- Job: holds a drone's petrol tank and closes the belly beneath it; both drop out together for service.
- Datum: centre of the belly door, on the belly's outer face; x across, y along.
- Door: 158 x 344 mm, corner radius 10.
- Tank: 152 x 340 mm, 176 high, all edges rounded to 24. A round sump, 64 across, hangs 10 mm below its middle.
- The full tank weighs about 7 kg; hold it at 4 g.
- Two straps, 25 x 1.5, go round the tank at y = ±62.
- M4 threads in the hull: x = ±99, y = ±45 and ±135.
- Payload spacers pass through 13 mm holes at x = ±100, y = ±196 and must stay free.
- Spilt petrol and vapour must not collect.
- 30 a year, flown in rain.

Cradle, door and strap guides in one piece would need a costly mould, and thirty a year do not pay for one. Sintered PA12 needs none and withstands petrol.

The base is a 2 mm plate, 214 by 368 mm, which laps the door on all sides and stops short of the payload spacers. Four cross ribs and two long ones, each 4 mm thick, are cut to the tank's rounded underside. They rise round its edges and so stop it in all four directions. They hold it 14 mm up, which leaves 4 mm under the sump.

Gaps 27 mm wide and 4.2 mm high lead the straps beneath the tank. At 4 g each of the eight screws carries about 35 N. Bars 12 mm wide thicken the plate to 4 mm along each row of screws. Ten 8 mm holes drain and air the bay.

The model, in FreeCAD:

```python
"""Tank tray. Closes the belly under the tank, which is strapped into its cradles. These stop it on all four sides, and two of the hull's frames stand 3 mm off the tank's ends."""

import FreeCAD as App
import Part
from FreeCAD import Vector

TANK = (152, 340, 176)
TANK_Y = -104
TANK_R = 24
BELLY_DOOR, TRAY, TRAY_LIFT = (158, 344), (214, 368, 2), 14  # the tank drops out with its tray
TRAY_RIB = 4
TRAY_RIB_X = 50
TRAY_RIB_Y = (-135, -45, 45, 135)
TRAY_SCREW_X = 99
STRAP_W = 25
STRAP_SLOT = 4.2
TANK_STRAP_Y = (-62, 62)


def hole(places, d, depth):
    """Holes down from each place."""
    return [Part.makeCylinder(d / 2, depth, place, Vector(0, 0, -1)) for place in places]


def block(x, y, z):
    """A box between the given bounds."""
    return Part.makeBox(x[1] - x[0], y[1] - y[0], z[1] - z[0], Vector(x[0], y[0], z[0]))


def round_edges(box, r, axis):
    """The box with its edges along the axis rounded."""
    edges = [e for e in box.Edges if abs(e.tangentAt(e.FirstParameter).dot(axis)) > 0.99]
    return box.makeFillet(r, edges)


TRAY_SCREWS = [(x, TANK_Y + y) for x in (TRAY_SCREW_X, -TRAY_SCREW_X) for y in TRAY_RIB_Y]

width, length = BELLY_DOOR[0] - 2, BELLY_DOOR[1] - 2

plate = block((-TRAY[0] / 2, TRAY[0] / 2), (-TRAY[1] / 2, TRAY[1] / 2), (-TRAY[2], 0))
plate = round_edges(plate, 12, Vector(0, 0, 1))

# the tank's room in the ribs across and along
tank_z = (TRAY_LIFT, TRAY_LIFT + TANK[2])
room_x = (TANK[0] + 1) / 2
room_y = (TANK[1] + 0.6) / 2
across = round_edges(block((-room_x, room_x), (-length / 2, length / 2), tank_z), TANK_R, Vector(0, 1, 0))
along = round_edges(block((-width / 2, width / 2), (-room_y, room_y), tank_z), TANK_R, Vector(1, 0, 0))

parts = []
for y in TRAY_RIB_Y:
    rib = block((-width / 2, width / 2), (y - TRAY_RIB / 2, y + TRAY_RIB / 2), (0, TRAY_LIFT + 16))
    parts.append(rib.cut(across))
    parts.append(block((-TRAY_SCREW_X - 6, TRAY_SCREW_X + 6), (y - 6, y + 6), (-TRAY[2] - 2, 0)))
for x in (-TRAY_RIB_X, TRAY_RIB_X):
    rib = block((x - TRAY_RIB / 2, x + TRAY_RIB / 2), (-length / 2, length / 2), (0, TRAY_LIFT + 14))
    parts.append(rib.cut(along))
tray = plate.multiFuse(parts).removeSplitter()

cuts = []
for y in TANK_STRAP_Y:  # ways for the straps
    cuts.append(block((-width / 2, width / 2), (y - STRAP_W / 2 - 1, y + STRAP_W / 2 + 1), (0, STRAP_SLOT)))
cuts += hole([Vector(x, y, 3) for x in (-TRAY_RIB_X, TRAY_RIB_X) for y in (-160, -110, 0, 110, 160)], 8, 8)  # they drain and air the bay
cuts += hole([Vector(x, y - TANK_Y, 0) for x, y in TRAY_SCREWS], 4.5, 5)

result = tray.cut(cuts).removeSplitter()
Part.show(result)
```
